A humanoid's torso frame is a stack of three open storeys between two side walls. Each storey needs one diagonal, which keeps it from leaning sideways.

- The storeys are 125, 160 and 203 mm high, from thread to thread.
- In each, two M4 threads lie in the plates' edges, in one upright plane. They are 273, 254 and 221 mm apart sideways, so the straight distance is 300 mm every time. Screws may enter by 8 mm.
- The plates' edges are 8 to 10 mm thick.
- Worst load: the robot lies on its side in transport. About 40 kg then push the lowest storey over, which puts 430 N along the diagonal, as push or pull.
- Dry, and hidden behind shells.
- 90 a year, preferably all alike.

With 300 mm between the threads in every storey, one flat strip serves all three. It is laser-cut from 4 mm sheet of 5052-H32, 16 mm wide with round ends and a 4.5 mm hole at each end. There is nothing to bend or to machine afterwards.

Push decides the thickness, since a single diagonal must work both ways. Across its thin side the strip has 16 × 4³ / 12 = 85 mm⁴, and it buckles at π² × 70,000 × 85 / 300² = 650 N, against 430. At 3 mm it would buckle at about 275 N. Pull is no problem, with 46 mm² left beside a hole.

An M4 × 12 screw passes the 4 mm and enters the plate's edge by the allowed 8 mm.

The model, in OpenSCAD:

```openscad
// Brace.

$fn = 96;

clearance_4 = 4.5;

length = 300;
width = 16;
t = 4;

eps = 0.01;

module oblong(length, height, x = 0, y = 0) {
    reach = (length - height) / 2;
    hull()
        for (side = [-1, 1])
            translate([x + side * reach, y])
                circle(d = height);
}

module bore(d, z0, z1, at = [[0, 0]]) {
    for (p = at)
        translate([p[0], p[1], z0 - eps])
            cylinder(d = d, h = z1 - z0 + 2 * eps);
}

difference() {
    linear_extrude(height = t)
        oblong(length + width, width, length / 2);
    bore(clearance_4, 0, t, at = [[0, 0], [length, 0]]);
}
```
